Where a prosthetic thumb meets the palm, one flexible piece has to act as bearing and return spring. The two joint faces stand 0.7 mm either side of the axis, and seats up to 13 mm deep and 14 mm wide can be cut in both to suit. A pinch bends the joint by only 11°, and it must be clearly stiffer than the thumb's outer joint, which takes about 0.5 N mm a degree, so that the outer one closes first. If the tip is pushed backward with 25 N, 50 mm away, a stop 6.3 mm from the axis turns that into a pull of about 200 N. The thumb is replaced together with this piece, so the palm end has to come out again, while the thumb end may stay for good. Each hand is scaled to its wearer; 40 a year.

Stiffness comes first. At equal width and free length it grows with the cube of thickness, so a 3.6 mm web is (3.6/2)³ = 5.8 times as stiff as the outer joint's 2 mm. At 12 mm wide it carries the 200 N at 4.6 MPa, which polyurethane rubber of 85 Shore A stands.

The two ends differ because their duties do. Toward the palm is a 6.6 mm bulb, 8.4 mm from the axis. It stands out 3 mm on one side only, and can drop behind a jaw and be lifted out again. Toward the thumb is a tapered end 11 mm long with barbs 0.45 mm high, for gluing into a blind pocket. The barbs are low so that the web can push them in without folding.

The outline is the same through the whole width, so it is cut from 12 mm sheet by water jet. That needs no mould and scales with each hand. A laser would char polyurethane this thick, and give off poisonous fumes.

The model, in build123d:

```python
"""Thumb root hinge."""

import math
from collections import namedtuple
from build123d import *

Hinge = namedtuple("Hinge", "reach web bulb width gap mouth")  # axis to bulb, thickness, diameter, width, axis to the joint's faces, flared depth
THUMB_HINGES = Hinge(8.4, 3.6, 6.6, 12, 0.7, 2.1), Hinge(None, 2, None, 12, 0.7, 2.1)  # the end joint is the softer, and closes first
HINGE_ROOT = 0.6  # the radius in which a web runs into its bulb
BARB_AT, BARB_LAND, BARB_END, BARB_POINT = 5.5, 1, 11, 0.4
BARB_HIGH = 1 / 8  # of the web's thickness: so low that the web pushes it in, wet with glue, without folding


def bulb_end(hinge, play=0, over=0):
    """Half of a hinge, from its axis to its bulb; with play, its seat, and with room over it, its way in."""
    top, radius = hinge.web / 2 + play, hinge.bulb / 2 + play
    root = hinge.reach - math.sqrt(radius ** 2 - (radius - 2 * top) ** 2)
    roof = [(0, top + over), (hinge.reach + radius, top + over), (hinge.reach + radius, top - radius)] if over else [(0, top), (hinge.reach, top)]
    with BuildSketch() as end:
        with BuildLine():
            Polyline((root, -top), (0, -top), *roof)
            ThreePointArc(roof[-1], (hinge.reach, top - 2 * radius), (root, -top))
        make_face()
        fillet(end.vertices().sort_by_distance((root, -top))[0], HINGE_ROOT - play)
    return end.sketch


def barb_end(hinge, play=0):
    """Half of a thumb's hinge, from its axis to its barbed point; with play, its seat."""
    half, high = hinge.web / 2 + play, BARB_HIGH * hinge.web
    side = [(0, half), (BARB_AT - play, half), (BARB_AT - play, half + high), (BARB_AT + BARB_LAND, half + high), (BARB_END + play, half - BARB_POINT)]
    with BuildSketch() as end:
        Polygon(*[(x, -z) for x, z in side], *side[::-1], align=None)
    return end.sketch


def hinge_outline(hinge, behind=bulb_end, ahead=bulb_end):
    """A web between these two kinds of end."""
    with BuildSketch() as outline:
        add([behind(hinge).mirror(Plane.YZ), ahead(hinge)])
    return outline.sketch


def hinge_strip(hinge, *ends):
    with BuildPart() as strip:
        extrude(Plane.XZ * hinge_outline(hinge, *ends), hinge.width / 2, both=True)
    return strip.part


result = hinge_strip(THUMB_HINGES[0], bulb_end, barb_end)
```
